Design one half of the cover for a surgical arm's turning foot. The datum is the foot's upright axis at deck level, with X forward and the halves meeting on the arm's plane. Screw points, all M4, are at X 92 and −87, both 29 mm high with faces 48 mm off the plane, and at X 37, 140 mm high, 70 mm off. A fixed block under the turning plate reaches 100.4 mm from the axis and 24.5 mm up, and must pass inside. A motor's bearing bracket stands 92 mm off the plane at X −32, 82 mm high. The link's slot is closed by a separate liner up to 37 mm off the plane, whose edge runs 62.5 mm from the shoulder axis at X 108, height 123. Below the slot a groove of the same width runs down the foot's front; its floor, at X 113 to 116, belongs to the liner and, lower down, to a separate apron. At the deck the foot must stay in a 280 mm circle. We build 50 arms a year.

The cover encloses a drive that is widest low down and leaves a slot at the top, so its section changes all the way up. Printed, painted PA12 with 3 mm walls follows that without a mould.

At the deck it is half of a 246 mm circle. It starts 1.5 mm above the deck, so it turns freely. Higher up it leans forward over the shoulder to about X 171 and narrows to its top at about 186 mm. A slanted notch is cut into the front.

Three 13 mm posts stand on the screw points. The heads lie in 9 mm recesses, out of the drape's way. The two low posts would sweep into the fixed block, so everything inside a 101.4 mm radius is cut away up to 25.5 mm, which passes it by 1 mm.

The slot's edge is cut 62.8 mm from the shoulder axis, which leaves 0.3 mm to the liner. The cover draws off sideways once its three screws are out.

CAD program (FreeCAD, mm):

```python
"""Far foot cover. The origin is the foot's axis at deck level; X points forward and Y up, and the cover lies on the -Z side of the arm's plane."""

import math
import FreeCAD as App
import Part
from FreeCAD import Vector

SHOULDER = (108, 123)  # the shoulder axis: out from the foot's axis, up from the deck
LINK_LEAN = 34
WALL, GAP = 3, 1
FOOT_ROWS = [(1.5, -123, 123, 123, 2), (20, -123, 127, 123, 2), (50, -123, 144, 121, 2.05), (80, -117, 163, 114, 2.2), (100, -101, 171, 106, 2.55),
             (122, -65, 174, 96, 2.85), (144, -25, 170, 87, 3), (164, 13, 159, 76, 3.2), (178, 47, 144, 61, 3.2), (186, 74, 129, 42, 3), (189, 87, 119, 30, 3)]
FOOT_NOTCH, FOOT_NOTCH_SLANT = [(125, 46, 8), (146, -20, 8), (260, -20, 8), (260, 139, 8)], 25  # under the far cheek's nose; it runs back toward the far side
FOOT_GROOVE = 116  # floor of the groove down the foot's front
LINK_H = 58
LINK_W = 36
FOOT_SCREWS = [(37, 140, 70, 74, 4, 10), (92, 29, 48, 71, 4, 30), (-87, 29, 48, 76, 4, 35)]  # far side
CLEAR = {2.5: 2.9, 3: 3.4, 4: 4.5, 5: 5.5, 6: 6.6}  # ISO 273
OVERRUN = 2
TURRET_LUG = 25.5
BASE_ANCHOR_OUTSIDE, BASE_ANCHOR_HALF = 93.7, 36


def polar(r, angle, about=(0, 0)):
    return about[0] + r * math.cos(math.radians(angle)), about[1] + r * math.sin(math.radians(angle))


def tangents(circles):
    """The straight runs of a string led anticlockwise round circles (x, y, r); it passes those with a negative radius on the inside."""
    runs = []
    for (x, y, r), (u, v, q) in zip(circles, [*circles[1:], circles[0]]):
        side = math.degrees(math.atan2(v - y, u - x) - math.acos((r - q) / math.hypot(u - x, v - y)))
        runs.append((polar(r, side, (x, y)), polar(q, side, (u, v)), side))
    return runs


def string(circles):
    runs, edges = tangents(circles), []
    for (x, y, r), (_, arrive, before), (leave, end, after) in zip(circles, [runs[-1], *runs], runs):
        if r:
            turn = (after - before) % 360 if r > 0 else -((before - after) % 360)
            middle = polar(r, before + turn / 2, (x, y))
            edges.append(Part.Arc(Vector(*arrive, 0), Vector(*middle, 0), Vector(*leave, 0)).toShape())
        edges.append(Part.LineSegment(Vector(*leave, 0), Vector(*end, 0)).toShape())
    return Part.Wire(edges)


def outline(circles, inset=0):
    """A sketch of lines and arcs round circles; a radius of 0 is a sharp corner."""
    return Part.Face(string([(x, y, r - inset) for x, y, r in circles]))


def fan(r, first, last, about=(0, 0)):
    """What a tongue of radius r sweeps while its link turns from one direction to the other."""
    return outline([(*about, r), (*polar(300, first, about), r), (*polar(300, last, about), r)])


def even(rows, count):
    """Rows at even steps, on curves that pass through the given ones and never overshoot them."""
    steps = [math.hypot(b[0] - a[0], max(abs(v - u) for u, v in zip(a[1:4], b[1:4]))) for a, b in zip(rows, rows[1:])]
    rates = [[(v - u) / h for u, v in zip(a, b)] for a, b, h in zip(rows, rows[1:], steps)]
    slopes = [rates[0], *([2 * p * q / (p + q) if p * q > 0 else 0 for p, q in zip(a, b)] for a, b in zip(rates, rates[1:])), rates[-1]]
    out = []
    for i in range(count):
        s, k = i * sum(steps) / (count - 1), 0
        while k < len(steps) - 1 and s > steps[k]:
            s, k = s - steps[k], k + 1
        t, h = s / steps[k], steps[k]
        out.append([(1 + 2 * t) * (1 - t) ** 2 * a + t * (1 - t) ** 2 * h * p + t * t * (3 - 2 * t) * b + t * t * (t - 1) * h * q
                    for a, b, p, q in zip(rows[k], rows[k + 1], slopes[k], slopes[k + 1])])
    return out


def spline(points, lift):
    """A cubic through 13 points at even parameters; lift leads from each end point to the pole beside it."""
    poles = [points[0], points[0] + lift, *points[1:-1], points[-1] + lift, points[-1]]
    for _ in range(60):  # settles the inner poles
        for i in range(1, 12):
            before = 1 / 4 if i == 1 else 1 / 6
            after = 1 / 4 if i == 11 else 1 / 6
            poles[i + 1] = (points[i] - poles[i] * before - poles[i + 2] * after) * (1 / (1 - before - after))
    curve = Part.BSplineCurve()
    curve.buildFromPolesMultsKnots(poles, [4] + [1] * 11 + [4], [float(k) for k in range(13)], False, 3)
    return curve.toShape()


def arch(y, x0, x1, high, fullness, foot):
    """Half a section across Y: from x0 to x1 at z = foot, rising to z = high. Fullness 2 is an ellipse."""
    turns = [k * math.pi / 400 for k in range(401)]
    fine = [Vector((x0 + x1) / 2 - (x1 - x0) / 2 * math.copysign(abs(math.cos(t)) ** (2 / fullness), math.cos(t)), y,
                   foot + (high - foot) * round(math.sin(t), 12) ** (2 / fullness)) for t in turns]
    run = [0]
    for a, b in zip(fine, fine[1:]):
        run.append(run[-1] + (b - a).Length)
    points = [fine[0]]
    for k in range(1, 12):
        s = run[-1] * k / 12
        i = sum(r <= s for r in run) - 1
        points.append(fine[i] + (fine[i + 1] - fine[i]) * ((s - run[i]) / (run[i + 1] - run[i])))
    points.append(fine[-1])
    return Part.Wire([spline(points, Vector(0, 0, run[-1] / 36)), Part.LineSegment(points[-1], points[0]).toShape()])


def sections(rows, wall=0, count=24):
    """The sections of a half body; with wall, those of the room inside it, which runs 1 past the parting and the open ends."""
    rows = even(rows, count)
    if wall:
        near = [(rows[max(k - 1, 0)], rows[min(k + 1, count - 1)]) for k in range(count)]
        rows = [[r[0], *(r[i] + way * wall * math.hypot(1, (b[i] - a[i]) / (b[0] - a[0])) for i, way in ((1, 1), (2, -1), (3, -1))), r[4]] for r, (a, b) in zip(rows, near)]
        rows[0][0] -= 1
        rows[-1][0] += 1
        rows = [r for r in rows if r[2] - r[1] > 4]
    return [arch(*r, -1 if wall else 0) for r in rows]


def foot_body(wall=0):
    body = Part.makeLoft(sections(FOOT_ROWS, wall, 20), True, False, False, 8)
    depth, back = polar(1, FOOT_NOTCH_SLANT)
    way = Vector(-back, 0, depth)
    notch = outline(FOOT_NOTCH, -wall).translated(Vector(0, 0, LINK_W + GAP) - way * 110)
    return body.cut(notch.extrude(way * 220))


def foot_slot(wall, z0, z1):
    """The way of the lower link between the foot's cheeks, and the groove below it."""
    way = fan(LINK_H + 1.5 * GAP + wall, 35, 180 - LINK_LEAN + OVERRUN, SHOULDER)
    way = way.translated(Vector(0, 0, z0)).extrude(Vector(0, 0, z1 - z0))
    groove = Part.makeBox(220 - FOOT_GROOVE + wall, 155, z1 - z0, Vector(FOOT_GROOVE - wall, -5, z0))
    return way.fuse(groove).removeSplitter()


def hollow(body, room, screws):
    """A shell with a boss and a recess for each of its screws."""
    for x, y, base, _, m, _ in screws:
        room = room.cut(Part.makeCylinder(1.5 * m + 0.5, 90, Vector(x, y, base)))
    shell = body.cut(room)
    for x, y, base, seat, m, _ in screws:
        shell = shell.cut(Part.makeCylinder(CLEAR[m] / 2, seat - base, Vector(x, y, base)))
        shell = shell.cut(Part.makeCylinder(2.25 * m / 2, 60, Vector(x, y, seat)))
    return shell


part = hollow(foot_body(), foot_body(WALL), FOOT_SCREWS)
part = part.cut(foot_slot(WALL + 0.3, -5, LINK_W + GAP))
part = part.cut(Part.makeCylinder(math.hypot(BASE_ANCHOR_OUTSIDE, BASE_ANCHOR_HALF) + GAP, TURRET_LUG, Vector(0, 0, 0), Vector(0, 1, 0)))  # the low posts pass over the fixed block

result = part.removeSplitter().mirror(Vector(0, 0, 0), Vector(0, 0, 1))
Part.show(result)
```
